Long edge of a cargo deck's welded frame. Lengths count from the middle of the edge, heights from the frame's underside.

- Runs between two corner sockets, whose faces stand at ±419 mm.
- Five cross tubes, 35 mm high, meet its inner side at 0, ±160 and ±320.
- The deck plate lies on top, 35 mm up, and folds down over the outside.
- Three rope hooks of 6 mm rod enter from outside at 0 and ±314, 18 mm up, and go 8 mm in. Each is welded to a plate of 38 x 18 x 2 mm, which is welded to the outer side, 5 to 23 mm up.
- Up to 40 mm of width is free.
- Load: 500 kg spread over 960 x 600 mm of deck. The overhanging edge strip puts about 160 N on each 160 mm bay.
- Outdoors, painted with the frame. 600 a year.

160 N over 160 mm is only 3 N·m of bending, so strength doesn't choose the section. The cross tubes and the deck plate do: it has to be 35 mm high with flat sides to weld to. Box section 25 x 35 x 2 mm in S235 fits, and its closed shape resists the twist when a rope pulls on a hook.

It is sawn square to 838 mm, so that its ends butt on the sockets. Three 6.2 mm holes go through the outer wall only, 105 mm from each end and in the middle. The rods stop inside the tube, and the inner wall stays whole.

The holes also serve in welding. They let the hot air out while the ends are closed, before the hooks go in, so the tube needs no vent of its own.

CAD program (CadQuery, mm):

```python
"""Deck side tube, along z from one end, with +x outward and y up from its mid-height.

HULL_TOP and HOOK_Z are heights above the ground; the frame's underside lies at HULL_TOP.
"""

import cadquery as cq

DECK_L = 960
END_X = DECK_L / 2
HULL_TOP = 378
DECK_TUBE = (25, 35, 2)
POCKET = 26
STRAP_T = 4
WALL_T = 2
POCKET_L = 29  # along the edge: a corner socket takes a 25 mm fence post, with 2 mm either way for what the frames draw in welding
CORNER_X = END_X - STRAP_T - POCKET
NOTCH = POCKET_L + WALL_T
SIDE_TUBE_L = 2 * (CORNER_X - NOTCH)
HOOK_Z = 396
HOOK_HOLE = 6.2
SIDE_HOOKS = (-314, 0, 314)


def box_tube(section, length):
    """Box section along z from 0."""
    w, h, wall = section
    bore = (
        cq.Workplane("XY")
        .rect(w - 2 * wall, h - 2 * wall)
        .extrude(length)
        .edges("|Z")
        .fillet(wall)
    )
    return (
        cq.Workplane("XY")
        .rect(w, h)
        .extrude(length)
        .edges("|Z")
        .fillet(2 * wall)
        .cut(bore)
    )


def wall_holes(section, d, spots):
    """Holes through the +x wall of a box section, at (y, z)."""
    return (
        cq.Workplane("YZ", origin=(section[0] / 2, 0, 0))
        .pushPoints(spots)
        .circle(d / 2)
        .extrude(2 * section[2], both=True)
    )


TUBE_MID_Z = HULL_TOP + DECK_TUBE[1] / 2
SIDE_HOOK_HOLES = [(HOOK_Z - TUBE_MID_Z, SIDE_TUBE_L / 2 + x) for x in SIDE_HOOKS]

result = box_tube(DECK_TUBE, SIDE_TUBE_L).cut(wall_holes(DECK_TUBE, HOOK_HOLE, SIDE_HOOK_HOLES))
```
